We need the body of a spring-applied brake's electromagnet. Zero is its seat on an aluminium flange; measure rearward.

- Flange: centring bore 26 mm, three 3.4 mm holes on a 41.5 mm circle at 30, 150 and 270 degrees. Its pocket is 60 mm across and 10 mm deep; beyond that, stay within 32 mm of the axis.
- Shaft: 12 mm, with a 21 mm hub from 28 mm on.
- Pole face at 29 mm. A flat steel armature, 62 mm outside and 22 mm bore, lies 0.2 mm behind it.
- Coil: 49 × 34 × 24 mm, with a 1.8 mm lead in a 3.2 mm sleeve going outward.
- Six springs, 4.7 mm across, 12.2 mm long when fitted, push the armature with 243 N in all. The magnet must overcome them.
- Three spacers with M3 screws stand on the pole face, on a 55 mm circle at 90, 210 and 330 degrees.

A dust hood will centre on the outside near the pole face. Yearly quantity: 3000.

Mild steel carries flux well and turns easily from bar. Zinc plating keeps rust off.

The coil's groove, 34 to 49 mm and 24.5 deep, divides the face into two poles. The inner pole has 528 mm². The 4.5 mm floor offers π × 34 × 4.5 = 481 mm², nearly as much, so neither chokes the other. Overcoming 243 N takes about 0.9 T in the inner pole and 1 T in the floor. The floor also holds the threads of the flange screws.

The springs sit in the outer pole, where their lever steadies the armature. Their 5 mm pockets leave 1 mm of steel on each side, so the body is 63 mm across there. The first 15 mm are turned down to 57 to enter the flange's pocket. The spring pockets are 12 mm deep and stop 2 mm short of that step; in the thinner nose they would break out.

The lead's slot is open to the pole face, so coil and lead go in together.

CAD program (CadQuery, mm):

```python
"""Magnet body. z = 0 is its seat on the flange; rearward is -z, so the pole face lies at z = -29."""

import math
import cadquery as cq

LEAD_IN = 0.4
SLIP = 0.05
M3 = (3, 0.5)
BRAKE_D, BRAKE_BORE, BODY_L, BODY_SPIGOT, BODY_SPIGOT_L = 63, 22, 29, 26, 2
BODY_NOSE_D, BODY_NOSE_L = 57, 15  # the turned-down nose; its first 10 mm lie in the flange
COIL_GROOVE = (34, 49)
COIL_DEPTH = 24.5
SPRING_PCD = 56
SPACER_PCD = 55
SPRINGS = 6
SPRING_POCKET, SPRING_DEPTH = 5, 12
SPACER_ANGLE, BODY_SCREW_ANGLE = 90, 30
OUTLET_ANGLE, OUTLET_W, OUTLET_DEPTH = 30, 3.2, 6.4  # the slot for the coil's lead, open to the pole face
BODY_THREAD = 7.5
BODY_DRILL = 9.5


def slope(degrees):
    return math.tan(math.radians(degrees))


def polar(radius, angle):
    return radius * math.cos(math.radians(angle)), radius * math.sin(math.radians(angle))


def circle_of(radius, count, start=0):
    return [polar(radius, start + 360 * k / count) for k in range(count)]


SPRING_SEATS = circle_of(SPRING_PCD / 2, SPRINGS)
SPACERS = circle_of(SPACER_PCD / 2, 3, SPACER_ANGLE)
BODY_SCREWS = circle_of(sum(COIL_GROOVE) / 4, 3, BODY_SCREW_ANGLE)


def turned(*points):
    """A half section (radius, z) revolved about z."""
    return cq.Workplane("XZ").polyline(points).close().revolve(360, (0, 0, 0), (0, 1, 0))


def tapped(thread, depth, drill):
    """A blind thread from z = 0 upward, with its tap drill's point."""
    major, minor = thread[0] / 2, (thread[0] - thread[1]) / 2
    return turned((0, 0), (major, 0), (major, depth), (minor, depth), (minor, drill), (0, drill + minor * slope(20)))


outer, nose, bore, spigot = BRAKE_D / 2, BODY_NOSE_D / 2, BRAKE_BORE / 2, (BODY_SPIGOT - SLIP) / 2
inner_pole, outer_pole, floor = COIL_GROOVE[0] / 2, COIL_GROOVE[1] / 2, COIL_DEPTH - BODY_L
pole_face = cq.Workplane("XY", origin=(0, 0, -BODY_L))

body = turned((bore, BODY_SPIGOT_L), (spigot - LEAD_IN, BODY_SPIGOT_L), (spigot, BODY_SPIGOT_L - LEAD_IN), (spigot, 0), (nose - LEAD_IN, 0), (nose, -LEAD_IN),
              (nose, -BODY_NOSE_L), (outer - LEAD_IN, -BODY_NOSE_L), (outer, -BODY_NOSE_L - LEAD_IN), (outer, -BODY_L),
              (outer_pole, -BODY_L), (outer_pole, floor), (inner_pole, floor), (inner_pole, -BODY_L), (bore, -BODY_L))
body = body.cut(cq.Workplane("XY").pushPoints(BODY_SCREWS).circle(M3[0] / 2).extrude(-BODY_L))

spacer_thread = tapped(M3, BODY_THREAD, BODY_DRILL)
for x, y in SPACERS:
    body = body.cut(spacer_thread.translate((x, y, -BODY_L)))

body = body.cut(pole_face.pushPoints(SPRING_SEATS).circle(SPRING_POCKET / 2).extrude(SPRING_DEPTH))

outlet = (
    pole_face.center((outer_pole + outer) / 2, 0)
    .box(outer - outer_pole + 1, OUTLET_W, OUTLET_DEPTH, centered=(True, True, False))
    .rotate((0, 0, 0), (0, 0, 1), OUTLET_ANGLE)
)
body = body.cut(outlet)  # the lead slides down it as the coil goes in

result = body
```
